Our fermenter's mixer moves up and down through the vessel's neck, and nothing may slide through the sterile wall. This part closes the neck and flexes with the mixer: 3 mm each way, at 15 to 20 Hz, for several weeks.

Heights are from the glass rim, with the mixer at mid-stroke.

- **Neck:** 67 mm bore, 73 mm outside.
- **Head:** its clamping face is 2.0 mm above the rim. Its nose, 63.6 mm in diameter, reaches 13 mm below.
- **Mixer core:** its flat end is 19 mm below, 17.8 mm in diameter, with a recess 14.5 mm wide and 1.5 mm deep.
- **Retainer:** its 18 mm plate faces the core from 20.2 mm below. A 10 mm collar joins them.

With a blocked exhaust, 1 bar pushes from below. Culture splashes the underside, and everything is steamed at 121 °C. Make 200 a year.

Fifteen strokes a second make 15 × 604,800 = 9 million a week, so I want an even wall, round corners and no sliding face. Silicone stands the steam and stays flexible. It is compression-moulded, with the parting lines off the sealing faces.

The rim is 2.5 mm thick in a 2.0 mm gap, a squeeze of one fifth. From it a 1.5 mm wall lines the neck, outside the head's nose, and turns into a shallow cone down to the core. At 3 mm down, the cone's 24 mm slope stretches by about 4%. When pressure bulges it upward, the nose catches it.

The centre is 1.5 mm thick in a 1.2 mm gap, again squeezed by a fifth. Friction alone might let it creep out, so a bead stands up into the core's recess. It is 3.0 mm high overall, in 2.7 mm of room, and hooks the membrane in place. The 10.8 mm hole clears the collar.

The model, in build123d:

```python
"""Membrane."""

from build123d import *

GLASS = 3
RIM_Z = 432
NECK_R = 36.5
CORE_Z = 413
BEAD_H = 1.5


def outline(points, plane=Plane.XY):
    """A sketch through (u, v) points; a third number rounds that corner."""
    with BuildSketch(plane, mode=Mode.PRIVATE) as sketch:
        Polygon(*[p[:2] for p in points], align=None)
        for u, v, radius in (p for p in points if len(p) == 3):
            fillet(sketch.vertices().sort_by_distance((u, v))[0], radius)
    return sketch.sketch


def turn(*points, at=Location(), mode=Mode.ADD):
    revolve(at * outline(points, Plane.XZ), Axis(at), mode=mode)


r, low = NECK_R - GLASS, CORE_Z - RIM_Z
with BuildPart() as membrane:
    turn((5.4, low - 1.35), (10, low - 1.35), (r, -14, 3), (r, -0.25), (NECK_R, -0.25), (NECK_R, 2.25), (r - 1.5, 2.25), (r - 1.5, -12.85, 1.5), (9.8, low + 0.15),
         (7.1, low + 0.15), (7.1, low + BEAD_H + 0.15), (5.4, low + BEAD_H + 0.15))

result = membrane.part
```
